Design the link between shoulder and elbow of a six-axis robot arm; 1,000 a year. It joins two equal joint housings whose end faces stand 273 mm apart on one axis. Each housing is 118 mm across, 116 mm at its end face, and has a 100 mm H7 socket, 12 mm deep. Twelve M4 × 16 countersunk screws come in radially through the socket's wall, 6 mm from its face, the first at 15°, their tips ending 41.3 mm from the axis. At 0°, 4.5 mm from the face, each socket has a slot for a 4 mm dowel that clocks the link. The link bears 204 N m of bending at peak and must be stiff, since any bend shows at a tool about 900 mm from the shoulder. Wires and a cable plug about 45 mm wide pass through it. People work beside it, in a dusty workshop.

Stiffness for little mass calls for a closed tube, and the wires need its inside. A thousand a year pays for a gravity die, so I cast it in A356 round a sand core; the room is wider than its mouths, so a steel core couldn't be drawn.

The outside runs from 118 mm at the housings to 87 mm in the middle, with a 4.6 mm wall there. At 204 N m the waist sees 204,000 / 23,300 = 9 MPa, so strength is no issue.

Both ends are machined to spigots 11.5 mm long, 0.011 mm under the socket's nominal 100 mm, the middle of h6, so the screws pull the wall tight on them. The bore narrows to 82 mm inside, which leaves a 9 mm ring for the M4 threads and keeps the screw tips 0.3 mm short of the wires. The dowel holes step down to 2.5 mm after 5.5 mm, so a dowel can't fall into the arm.

CAD program (CadQuery, mm):

```python
"""Upper arm."""

import cadquery as cq

UPPER_ARM = 427  # J2 to J3
SNUG = 0.011  # a spigot is this much under its socket's nominal size, the middle of h6 in H7, so that the rim screws draw the socket's wall onto it
LEAD_IN = 0.5
LIP = 1.5  # between a band's groove and the socket's face
KEY_PIN = 4
KEY_HOLE = 5.5
KEY_PIN_Z = 4.5
KEY_PILOT = 2.5  # in the hollow arms the dowel stops on a shoulder, and only this much goes through


class Large:
    """J1, J2 and J3. The origin is where the joint's axis (z, toward the cap) meets the side port's axis (x)."""
    radius, port, band = 59, 77, 9
    spigot, socket, rim_screws, rim_screw = 100, 12, 12, (4, 16)  # how links are joined under a band
    arm_wall = 4.6


J = Large
J.arm_bore = J.spigot - 4 * J.rim_screw[0] - 2  # the rim screws end short of it
UPPER_ARM_LONG = UPPER_ARM - 2 * J.port
UPPER_ARM_WAIST = ((J.radius, 0), (53, 35), (46.5, 78), (43.5, UPPER_ARM_LONG / 2), (46.5, 195), (53, 238), (J.radius, UPPER_ARM_LONG))


def waist_section(waist, corners):
    """A turned solid: a spline through the waist's points, closed over these corners."""
    return (
        cq.Workplane("XZ")
        .moveTo(*waist[0])
        .spline(waist[1:], includeCurrent=True)
        .polyline(corners, includeCurrent=True)
        .close()
        .revolve(360, (0, 0, 0), (0, 1, 0))
    )


def arm_room(J, waist):
    """The cored room of a waisted arm, which narrows to a thick ring in each spigot."""
    long, bore, spigot = waist[-1][1], J.arm_bore / 2, J.socket - LEAD_IN
    outside = cq.Edge.makeSpline([cq.Vector(*p) for p in waist])
    inside = [(p.x - J.arm_wall, p.y) for p in outside.positions([0.06, 0.17, 0.33, 0.5, 0.67, 0.83, 0.94])]
    return waist_section(inside, [(bore, long - 2), (bore, long + spigot), (0, long + spigot), (0, -spigot), (bore, -spigot), (bore, 2)])


waist = UPPER_ARM_WAIST
long, r, spigot = waist[-1][1], (J.spigot - SNUG) / 2, J.socket - LEAD_IN

part = waist_section(
    waist,
    [
        (r, long),
        (r, long + spigot - LEAD_IN),
        (r - LEAD_IN, long + spigot),
        (0, long + spigot),
        (0, -spigot),
        (r - LEAD_IN, -spigot),
        (r, -spigot + LEAD_IN),
        (r, 0),
    ],
).cut(arm_room(J, waist))

# radial screws round both spigots
side = cq.Workplane("YZ", origin=(J.spigot / 2, 0, 0))
rim_z = LIP + J.band / 2
screws = (
    side.pushPoints([(0, -rim_z), (0, long + rim_z)])
    .circle(J.rim_screw[0] / 2)
    .extrude(-3 * J.rim_screw[0])
)
for k in range(J.rim_screws):
    part = part.cut(screws.rotate((0, 0, 0), (0, 0, 1), 360 * (k + 0.5) / J.rim_screws))

# a stepped dowel hole in each spigot
keys = [(0, -KEY_PIN_Z), (0, long + KEY_PIN_Z)]
part = part.cut(side.pushPoints(keys).circle(KEY_PILOT / 2).extrude(-3 * J.rim_screw[0]))
part = part.cut(side.pushPoints(keys).circle(KEY_PIN / 2).extrude(-KEY_HOLE))

result = part
```
